At the far end of a linear module, a toothed belt turns back round a free-running pulley on a fixed axle. That pulley is wanted, 3,000 a year.

1. Belt AT5, 46 mm wide; 41 teeth, as the housing and the other pulley are laid out for this diameter.
2. The belt pulls with up to 3,960 N, always from the same side.
3. Two ball bearings 6004 C3, 20 x 42 x 12 mm. A collar on the axle, 24 mm in diameter, keeps their inner rings 22 mm apart, evenly about the belt's middle.
4. The outer rings must not creep in the pulley at 5 to 40 °C.
5. Two sheet flanges, 1 mm thick with a 56.2 mm bore, stand 48 mm apart and are fixed for good.
6. No more than 53 mm wide overall.

Because the pulley turns round a load that stands still, each outer ring would creep in a loose seat. The seats are therefore bored to 42 P6, which is 0.010 to 0.037 mm tight at 20 °C. From there to 40 °C, aluminium outgrows steel by 11e-6 x 42 x 20 = 0.009 mm, so the loosest pair keeps only 0.001 mm. The price of such seats is bearing play, which is why C3 bearings suit them.

The fit alone misses the fourth need. Each bearing carries 3,960 / 2 = 1,980 N, and to stay seated all round, its outer ring needs a grip of 1,980 / (π x 21 x 12) = 2.5 N/mm². At 40 °C the last 0.001 mm gives about 0.3 N/mm², so a ring in the loosest pair would creep. Both outer rings are therefore pressed in with a retaining compound made for press fits and rated at 25 N/mm² in shear on steel; the seats and the rings' outsides are degreased first. The bond has to add 2.5 - 0.3 = 2.2 N/mm². Even if only a quarter of its rated strength is left on aluminium, it holds 25 / 4 = 6.25 N/mm², so the rings stay put. In return, worn bearings are replaced together with the pulley and the axle, whose collar is caught between them.

The body is a slice of toothed 6061 bar, 64 mm over the tips and 51.6 mm wide. Each bearing is pressed in from its own side, up to a 22 mm wide shoulder with a 37 mm bore, which touches only the outer ring.

Each flange sits on a 56 mm seat, under a lip that a roller spreads from the end face. The metal between that seat and the bearing is 7 mm thick.

CAD program (FreeCAD, mm):

```python
"""Idler pulley."""

import math
import FreeCAD as App
import Part
from FreeCAD import Vector

LEAD_IN = 0.4
TOOTH_H = 1.2
TOOTH_TIP = 2.5
TOOTH_FLANK = 25
TEETH, PULLEY_D, GROOVE_PLAY = 41, 64, 0.15
PULLEY_FACE = 48
RIM_T = 1
RIM_SEAT_D = 56
STAKE_IN_D, STAKE_OUT_D, STAKE_H = 53, 57.5, 0.8  # lip that a roller spreads over the flange
IDLER_BEARING, IDLER_TIGHT = (20, 27, 42, 12), 0.025  # 6004; its outer ring turns under the load, so it sits tight
IDLER_GAP = 22
IDLER_SHOULDER_D = 37
PULLEY_L = PULLEY_FACE + 2 * (RIM_T + STAKE_H)
SIDES = (-1, 1)


def polar(radius, angle):
    return Vector(radius * math.cos(angle), radius * math.sin(angle), 0)


def lead_in(d, point, direction, size=LEAD_IN):
    return Part.makeCone(d / 2 + size, d / 2, size, point, direction)


def toothed_disc():
    """AT5 pulley section, with a groove on +x. The belt's tooth tips bear on the grooves' floors."""
    tip = PULLEY_D / 2
    root, foot = tip - TOOTH_H, (TOOTH_TIP + GROOVE_PLAY) / 2
    flank = math.radians(TOOTH_FLANK)
    pitch = 2 * math.pi / TEETH
    # distance of the flank's line from the pulley's axis
    offset = foot * math.cos(flank) - root * math.sin(flank)
    # half angles of the groove at its floor and at its mouth
    floor = flank + math.asin(offset / root)
    mouth = flank + math.asin(offset / tip)
    edges = []
    for i in range(TEETH):
        a = i * pitch
        b = a + pitch
        edges += [
            Part.Arc(polar(root, a - floor), polar(root, a), polar(root, a + floor)).toShape(),
            Part.LineSegment(polar(root, a + floor), polar(tip, a + mouth)).toShape(),
            Part.Arc(polar(tip, a + mouth), polar(tip, a + pitch / 2), polar(tip, b - mouth)).toShape(),
            Part.LineSegment(polar(tip, b - mouth), polar(root, b - floor)).toShape(),
        ]
    return Part.Face(Part.Wire(edges))


def pulley_body(staked):
    """Teeth and flange seats of both pulleys. A roller sinks a groove in each face and spreads its metal over the flange."""
    groove = math.sqrt(STAKE_IN_D ** 2 + STAKE_OUT_D ** 2 - RIM_SEAT_D ** 2)
    body = toothed_disc().extrude(Vector(0, 0, PULLEY_FACE))
    body.translate(Vector(0, 0, -PULLEY_FACE / 2))
    body = body.fuse(Part.makeCylinder(RIM_SEAT_D / 2, PULLEY_L, Vector(0, 0, -PULLEY_L / 2)))
    if staked:
        for s in SIDES:
            end, inward = Vector(0, 0, s * PULLEY_L / 2), Vector(0, 0, -s)
            body = body.fuse(Part.makeCylinder(STAKE_OUT_D / 2, STAKE_H, end, inward))
            ring = Part.makeCylinder(groove / 2, STAKE_H, end, inward)
            ring = ring.cut(Part.makeCylinder(STAKE_IN_D / 2, STAKE_H, end, inward))
            body = body.cut(ring)
    return body.removeSplitter()


staked = True

seat = IDLER_BEARING[2] - IDLER_TIGHT
pulley = pulley_body(staked)
pulley = pulley.cut(Part.makeCylinder(IDLER_SHOULDER_D / 2, PULLEY_L, Vector(0, 0, -PULLEY_L / 2)))
for s in SIDES:  # each bearing is pressed in from its own side, up to the shoulder, with retaining compound on the degreased seat
    end, inward = Vector(0, 0, s * PULLEY_L / 2), Vector(0, 0, -s)
    pulley = pulley.cut(Part.makeCylinder(seat / 2, (PULLEY_L - IDLER_GAP) / 2, end, inward))
    pulley = pulley.cut(lead_in(seat, end, inward))

result = pulley.removeSplitter()
Part.show(result)
```
